- Holds an elastic return band at a constant distance from a soft finger's backbone while the finger bends.
- Datum: backbone mid-plane and the finger's centre; x outward, y toward the band.
- Sits between two oil pouches that are pressed together at 2.5 mm pitch, reach 28 mm or more out, and swell as far as x = 26.5. It must not cut or crowd them.
- The pouch film folds shut on the side away from the band; the inside of that fold is at about y = -13.9.
- Ink electrodes at up to 7 kV lie on the film from x = 5 to 15.5, and their tracks run on round the fold.
- Backbone: soft, cast round whatever reaches below x = 1.5.
- Band: at x = 7, from y = 14.2 to 15.2. Its eyelet has a slot 1.5 mm wide and 2.8 mm long along the band, and stretches.
- Pull in the band: up to 1.3 N.
- 200 a year.

At 2.5 mm pitch there is no room for a bracket, so this is a flat sheet of PET, 0.1 mm thick and laser cut. It covers 28 × 26 mm, nearly the whole pouch. The pouches bear on a smooth face, and the sheet's outer edge lies beyond the swelling part. Its corners are rounded to 0.8 mm, and so are those of the foot.

The inner edge starts at x = 0.5, so 1 mm of it is cast into the backbone. A narrow foot there runs on to y = -13.9 and seats in the bottom of the fold, which sets the sheet's position across the finger. It ends at x = 5, where the ink begins. Square corners on the foot would bear on the film in the fold and could cut it, one of them right at the ink. Rounded to 0.8 mm, they leave a straight edge of 2.9 mm between them to seat in the fold.

On the other side a T-shaped tab carries the band. Its 1.5 mm neck fills the eyelet's width. The 3 mm head goes through when the eyelet is turned and stretched, and then holds it. The head begins 0.2 mm beyond the band.

CAD program (build123d, mm):

```python
"""Separator."""

from build123d import *

PLAY = 0.2
SKIRT_X = 0.5
WELD_X = (4, 26.5)
INK_MARGIN = 1  # the film's ink begins this far inside the pouch's weld
ELECTRODE_X = (WELD_X[0] + INK_MARGIN, 15.5)
SEPARATOR_T, SEPARATOR_X, SEPARATOR_Y = 0.1, 28.5, (-12, 14)
SEPARATOR_FOOT_Y = -13.9  # its foot seats in the bottom of a fold
SEPARATOR_R = 0.8  # on sheet and foot, so that no corner cuts the film
TAB_NECK, TAB_HEAD, TAB_HEAD_L = 1.5, 3, 0.9
BAND_X = 7
BAND_Y = 14.2
BAND_T = 1
TAB_Y = BAND_Y + BAND_T + PLAY


def separator_outline():
    y0, y1 = SEPARATOR_Y
    with BuildSketch() as outline:
        with Locations((SKIRT_X, y0)):
            RectangleRounded(SEPARATOR_X - SKIRT_X, y1 - y0, SEPARATOR_R, align=(Align.MIN, Align.MIN))
        # The foot; its upper end lies within the sheet
        with Locations((SKIRT_X, SEPARATOR_FOOT_Y)):
            RectangleRounded(ELECTRODE_X[0] - SKIRT_X, -SEPARATOR_FOOT_Y, SEPARATOR_R, align=(Align.MIN, Align.MIN))
        with Locations((BAND_X, y1)):
            Rectangle(TAB_NECK, TAB_Y - y1, align=(Align.CENTER, Align.MIN))
        with Locations((BAND_X, TAB_Y)):
            RectangleRounded(TAB_HEAD, TAB_HEAD_L, 0.3, align=(Align.CENTER, Align.MIN))
    return outline.sketch


with BuildPart() as separator:
    extrude(separator_outline(), amount=SEPARATOR_T / 2, both=True)

result = separator.part
```
